Above the spinning blade disc of a lawn robot, a cover has to keep clippings off the motor's seal and hub. It rides up and down with the motor. Datum: the disc's axis, and the faces of four 8 mm screw bosses at a radius of 29 mm. Below that plane the blades sweep a radius of 90 mm, 13.5 mm down; bosses on the disc pass at radius 64, 4 mm down; the hub's 40 mm flange lies 4 mm down, and its 18 mm neck runs up through the cover. Above, a hose clamp's ear reaches radius 38, 1.5 mm up, and a rubber bellows hangs 9 mm up, out to radius 54. Castor wheels swing to within 106 mm of the axis. Wet grass sticks everywhere, and stones hit it; 40,000 a year.

Stones and wet grass suggest polypropylene: tough, cheap, and clippings do not cling to it much. It is injection moulded with a 2.5 mm wall.

The middle is flat out to a radius of 42 mm, which seats on the four bosses and passes under the clamp's ear. From there it steps up 5 mm, so the disc's bosses clear the ribs by 2.5 mm, while the top stays under the bellows. Six ribs stiffen the wide outer part. The step makes a dish, so four 4 mm holes drain it.

The rim turns down at a radius of 99 mm, 7 mm inside the castors' swing. It ends 1.5 mm above the blades, so they meet the grass freely.

A 20 mm hole lets the hub's neck through. Round it a ring of 44 mm bore hangs 3.5 mm below the wall and overlaps the hub's flange by 2 mm, so clippings have no straight way to the shaft.

The part in OpenSCAD (millimetres):

```openscad
// Blade guard. z is the disc's axis and points up; the faces of the screw bosses lie at z = 54.

$fn = 96;

THIN_WALL = 2.5;
CLEAR_D = 4.4;
HUB_D = 18;
GUARD_R = 99;
GUARD_Z = 42;
GUARD_SEAT = 54;
GUARD_SCREW_R = 29;
CUP_Z = 60;
GUARD_TOP = CUP_Z - 1;
under_side = GUARD_SEAT - THIN_WALL;
eps = 0.01;

function reversed(points) = [for (i = [len(points) - 1:-1:0]) points[i]];

function normal(a, b) = [b.y - a.y, a.x - b.x] / norm(b - a);

// An open polygon moved to its right-hand side.
function inset(points, by) =
    let (last = len(points) - 1,
         normals = [for (i = [0:last - 1]) normal(points[i], points[i + 1])])
    [for (i = [0:last])
        let (m = normals[max(i - 1, 0)], n = normals[min(i, last - 1)])
        points[i] + (m + n) * by / (1 + m * n)];

function guard_line(by = 0) = inset([
    [0, GUARD_SEAT],
    [42, GUARD_SEAT],
    [48, GUARD_TOP],
    [GUARD_R - 8, GUARD_TOP],
    [GUARD_R - 1, GUARD_TOP - 7],
    [GUARD_R, GUARD_Z]
], by);

// A profile (radius, z) revolved about z.
module turned(profile) {
    rotate_extrude($fn = 360)
        polygon(profile);
}

// A rib along x from x0 to x1 that hangs down from z0 to z1 and narrows on the way.
module rib(x0, x1, z0, z1, width = 2, draft = 0.5) {
    length = x1 - x0;
    high = z0 - z1;
    by = 2 * high * tan(draft);
    translate([(x0 + x1) / 2, 0, z0])
        mirror([0, 0, 1])
            linear_extrude(height = high, scale = [1 - by / length, 1 - by / width])
                square([length, width], center = true);
}

// A hole through the floor of the guard.
module floor_hole(r, d) {
    translate([r, 0, under_side - eps])
        cylinder(d = d, h = THIN_WALL + 2 * eps);
}

module shell() {
    inner = guard_line(THIN_WALL);
    turned(concat(
        [for (i = [0:4]) inner[i]],
        [[GUARD_R - THIN_WALL, GUARD_Z]],
        reversed(guard_line())
    ));
}

difference() {
    union() {
        shell();

        // Ribs, and a ring that keeps clippings from the hub
        intersection() {
            for (a = [0:60:300])
                rotate([0, 0, a])
                    rib(43.5, GUARD_R - 7, GUARD_TOP - 1, GUARD_TOP - 6.5);
            turned(concat([[0, GUARD_Z]], reversed(guard_line(1))));
        }
        turned([
            [22.2, under_side - 3.5],
            [23.8, under_side - 3.5],
            [24, under_side + 1],
            [22, under_side + 1]
        ]);
    }

    // Holes for the hub and the screws, and drains
    floor_hole(0, HUB_D + 2);
    for (a = [0:90:270]) {
        rotate([0, 0, a])
            floor_hole(GUARD_SCREW_R, CLEAR_D);
        rotate([0, 0, a + 45])
            floor_hole(39, 4);
    }
}
```
